This part ends the gun of a toy tank: it holds the lens that infrared shots leave through and shows the team colour from the front. The origin is the gun's axis at the barrel's front end, x forward, z up.

- Barrel: an arch 35.2 mm wide at z = 3.8 and 14 mm wide at its top, z = 13.7. The top wall, 1.4 mm thick, has a slot about 12.7 mm wide at the end and 8.3 mm wide 5 mm back.
- Lens: 11 mm across and 4 mm long, on a rear flange 13 mm across and 1 mm thick. A tube backs it up, ending at x = −3.65.
- A lamp plate's front face lies at x = −8.6. Behind the plate stands a bulkhead of the barrel, 1.3 mm thick. Two 2 mm tapping screws come from behind through both at y = ±5.6, z = 7.6, and stand out 5.2 mm.
- Hull trough: floor at z = −13.4, 21.6 mm wide there, each side leaning out 0.47 mm per mm of height.
- The lens must be guarded against scratches.
- 100,000 a year.

Everything here lies along the gun's axis, so I draw the moulding along it too. It is coloured ABS.

The lens goes in from behind. Its flange stops against a 1.4 mm wall with an 11.15 mm hole, 0.25 mm ahead of the backing tube. The eight-sided rim stands 2.5 mm ahead of the lens at axis height, so a flat surface meets the rim first. Ten small studs ring the lens. If the lowest were as long as the others, it would stand only 0.03 mm from the mouth's lower wall at its foot and 0.33 mm at its top, and so thin an edge of steel would break in the mould. Its outer end is therefore 0.7 mm longer and runs into the wall, so far that its rounded corners lie in the wall too.

Two 4 mm bosses reach back to the lamp plate. The screws therefore clamp bulkhead, plate and muzzle together, and no others are needed. A wedge-shaped tongue slides into the slot in the barrel's top and keeps the muzzle from turning.

Below the barrel a skirt runs back to the lamp plate and hides the tube. It follows the trough's sides and comes within about 0.25 mm of them at the top of its rear edge.

The model, in FreeCAD:

```python
"""Muzzle, drawn in the tank's coordinates: the brief's origin, on the gun's axis at the barrel's front end, lies at x = 43.6, z = 43.4."""

import math
import FreeCAD as App
import Part
from FreeCAD import Vector

DRAFT = 0.7  # degrees, on ribs, bosses and cores
WALL = 1.4  # small mouldings
LEAD_IN = 0.3  # chamfer of pegs, spigots and bores
SCREW_D = 2
PILOT_D = 1.6
BOSS_D = 4
BARREL_FRONT = 43.6
BARREL_FOOT = 47.2
GUN_Z = 43.4
BARREL_SECTION = [(17.6, BARREL_FOOT), (12.9, 53.4), (7, 57.1)]
BARREL_TOP = BARREL_SECTION[2][1]
SIGHT = (31.8, 38, 4.5, 63.3)
MUZZLE_RIM = [(7, BARREL_TOP), (12.7, 53.3), (17.2, BARREL_FOOT), (9.1, 30.5)]
MUZZLE_MOUTH = [(5, 53), (8.9, 50.5), (12.1, 46.2), (6.7, 34.9)]
MUZZLE_FRONT, MUZZLE_LEAN, MUZZLE_FLOOR, SKIRT_X, SKIRT_FLARE = 47.7, 0.06, 42.6, 35, 1.1
SKIRT_TOP = (46.5, 47)  # at its rear edge and at the rim
MUZZLE_TONGUE = (3.9, 6.4)
MUZZLE_STUDS, MUZZLE_STUD_R, MUZZLE_STUD_H = 10, (6.3, 8.3), 1.9
LENS_D = 11
LENS_SEAT = MUZZLE_FLOOR - WALL
TUBE_PLATE = 33.6
GUN_SCREW = (5.6, 51)


def across(half):
    """The outline that is symmetric about its first axis."""
    return [*half, *[(a, -b) for a, b in reversed(half) if b]]


def upright(half):
    """The outline that is symmetric about its second axis."""
    return [*half, *[(-a, b) for a, b in reversed(half) if a]]


def oblong(x0, x1, y0, y1):
    return [(x0, y0), (x1, y0), (x1, y1), (x0, y1)]


def grown(points, by):
    """The polygon with every side moved outward."""
    pairs = list(zip(points, [*points[1:], points[0]]))
    sides = [(Vector(*b) - Vector(*a)).normalize() for a, b in pairs]
    way = math.copysign(1, sum(a[0] * b[1] - b[0] * a[1] for a, b in pairs))
    normals = [Vector(s.y * way, -s.x * way, 0) for s in sides]
    moves = [(m + n) * (by / (1 + m.dot(n))) for m, n in zip([normals[-1], *normals], normals)]
    return [(p[0] + m.x, p[1] + m.y) for p, m in zip(points, moves)]


def loop(points, x, r=0):
    """The closed (y, z) outline at x, with its corners rounded to r."""
    corners = [Vector(x, a, b) for a, b in points]
    if not r:
        return Part.makePolygon([*corners, corners[0]])
    arcs = []
    for before, corner, after in zip([corners[-1], *corners], corners, [*corners[1:], corners[0]]):
        u = (before - corner).normalize()
        v = (after - corner).normalize()
        half = u.getAngle(v) / 2
        reach = r / math.tan(half)
        middle = corner + (u + v).normalize() * (r / math.sin(half) - r)
        arcs.append((corner + u * reach, middle, corner + v * reach))
    edges = []
    for arc, following in zip(arcs, [*arcs[1:], arcs[0]]):
        edges.append(Part.Arc(*arc).toShape())
        edges.append(Part.LineSegment(arc[2], following[0]).toShape())
    return Part.Wire(edges)


def loft(wires):
    return Part.makeLoft(wires, True, True)


def slope(length, draft=DRAFT):
    return abs(length) * math.tan(math.radians(draft))


def tapered(points, root, tip, r=0, draft=DRAFT):
    """A drafted prism that has this outline at its tip and grows toward its root."""
    more = slope(tip - root, draft)
    return loft([loop(grown(points, more), root, r and r + more), loop(points, tip, r)])


def post(at, d, root, tip, draft=DRAFT):
    """A drafted boss or core pin, d across at its tip."""
    base = Vector(root, *at)
    way = Vector(math.copysign(1, tip - root), 0, 0)
    if not draft:
        return Part.makeCylinder(d / 2, abs(tip - root), base, way)
    return Part.makeCone(d / 2 + slope(tip - root, draft), d / 2, abs(tip - root), base, way)


def bore(at, d, mouth, end, draft=DRAFT):
    """A hole, d across at its end, with a lead-in at its mouth."""
    deep = abs(end - mouth)
    throat = d / 2 + slope(deep - LEAD_IN, draft)
    way = Vector(math.copysign(1, end - mouth), 0, 0)
    base = Vector(mouth, *at)
    lead = Part.makeCone(throat + LEAD_IN + 0.05, throat, LEAD_IN + 0.05, base - way * 0.05, way)
    return lead.fuse(Part.makeCone(throat, d / 2, deep - LEAD_IN, base + way * LEAD_IN, way))


def pilot(at, mouth, depth):
    """The hole for a tapping screw, which has its size where the thread bites; depth is signed."""
    return bore(at, PILOT_D - 2 * slope(abs(depth) - SCREW_D, 0.55), mouth, mouth + depth, 0.55)


def muzzle_tongue():
    """The strip that keys the muzzle into the barrel's top."""
    return across([(SIGHT[1] + 0.4, MUZZLE_TONGUE[0]), (BARREL_FRONT + 0.5, MUZZLE_TONGUE[1])])


def hexagon(half, by, x, lean=0):
    """One of the muzzle's eight-sided outlines, grown and set at x; with a lean its chin stands forward."""
    corners = [Vector(x + lean * (GUN_Z - z), y, z) for y, z in grown(upright(half), by)]
    return Part.makePolygon([*corners, corners[0]])


def muzzle_room(wall=WALL):
    return loft([hexagon(MUZZLE_RIM, -wall + 0.2, SKIRT_X - 1), hexagon(MUZZLE_RIM, -wall - 0.05, MUZZLE_FRONT - 2.9, MUZZLE_LEAN)])


start = BARREL_FRONT + 0.1
(wide, _), chin = MUZZLE_RIM[2:]
muzzle = loft([hexagon(MUZZLE_RIM, 0, start), hexagon(MUZZLE_RIM, -0.15, MUZZLE_FRONT - 1.2, MUZZLE_LEAN), hexagon(MUZZLE_RIM, -1.3, MUZZLE_FRONT, MUZZLE_LEAN)])
skirt = [upright([(wide + SKIRT_FLARE, SKIRT_TOP[0]), (chin[0] + 0.7, chin[1] - 0.25)]), upright([(wide - 0.09, SKIRT_TOP[1]), chin])]
muzzle = muzzle.fuse(loft([loop(points, x) for points, x in zip(skirt, (SKIRT_X, start))]))
muzzle = muzzle.cut(muzzle_room())
tongue = [oblong(-half, half, BARREL_TOP - WALL + k * 0.08, BARREL_TOP - 0.02 - k * 0.08) for k, half in zip((1, 0), MUZZLE_TONGUE)]
muzzle = muzzle.fuse(loft([loop(points, x) for points, (x, _) in zip(tongue, muzzle_tongue())]))
muzzle = muzzle.fuse(loft([hexagon(MUZZLE_MOUTH, 0.9, LENS_SEAT), hexagon(MUZZLE_MOUTH, 1.2, MUZZLE_FRONT - 2, MUZZLE_LEAN)]))
muzzle = muzzle.fuse([post((s * GUN_SCREW[0], GUN_SCREW[1]), BOSS_D, LENS_SEAT + 0.1, TUBE_PLATE + WALL) for s in (-1, 1)])
muzzle = muzzle.cut(loft([hexagon(MUZZLE_MOUTH, -0.3, MUZZLE_FLOOR), hexagon(MUZZLE_MOUTH, 0, MUZZLE_FRONT - 1.2, MUZZLE_LEAN), hexagon(MUZZLE_MOUTH, 1.65, MUZZLE_FRONT + 0.3, MUZZLE_LEAN)]))
brow = [upright([(3.2, 59), (2.2, BARREL_TOP + 0.05)]), upright([(7.2, 59), (3.2, BARREL_TOP - 1.9)])]
muzzle = muzzle.cut(loft([loop(points, x) for points, x in zip(brow, (start + 0.3, MUZZLE_FRONT + 0.3))]))
for s in (-1, 1):  # a nick in each lower flank of the mouth
    muzzle = muzzle.cut(tapered([(s * 9, 42.2), (s * 12, 40.8), (s * 11.6, 40), (s * 8.6, 41.4)], MUZZLE_FRONT + 2, MUZZLE_FRONT - 1.4, draft=3))
studs = []
for first, count, longer in ((-54, MUZZLE_STUDS - 1, 0), (-90, 1, 0.7)):  # the lowest stud runs into the mouth's wall, which leaves no thin steel between them
    stud = tapered(oblong(MUZZLE_STUD_R[0], MUZZLE_STUD_R[1] - 0.3 + longer, -0.95, 0.95), MUZZLE_FLOOR - 0.2, MUZZLE_FLOOR + MUZZLE_STUD_H, r=0.3, draft=5)
    stud = stud.translated(Vector(0, 0, GUN_Z))
    studs += [stud.rotated(Vector(0, 0, GUN_Z), Vector(1, 0, 0), first + i * 360 / MUZZLE_STUDS) for i in range(count)]
muzzle = muzzle.fuse(studs)
muzzle = muzzle.cut(post((0, GUN_Z), LENS_D + 0.15, LENS_SEAT - 1, MUZZLE_FLOOR + 0.01, 0))
muzzle = muzzle.cut([pilot((s * GUN_SCREW[0], GUN_SCREW[1]), TUBE_PLATE + WALL, 6.2) for s in (-1, 1)])

result = muzzle.removeSplitter()
Part.show(result)
```
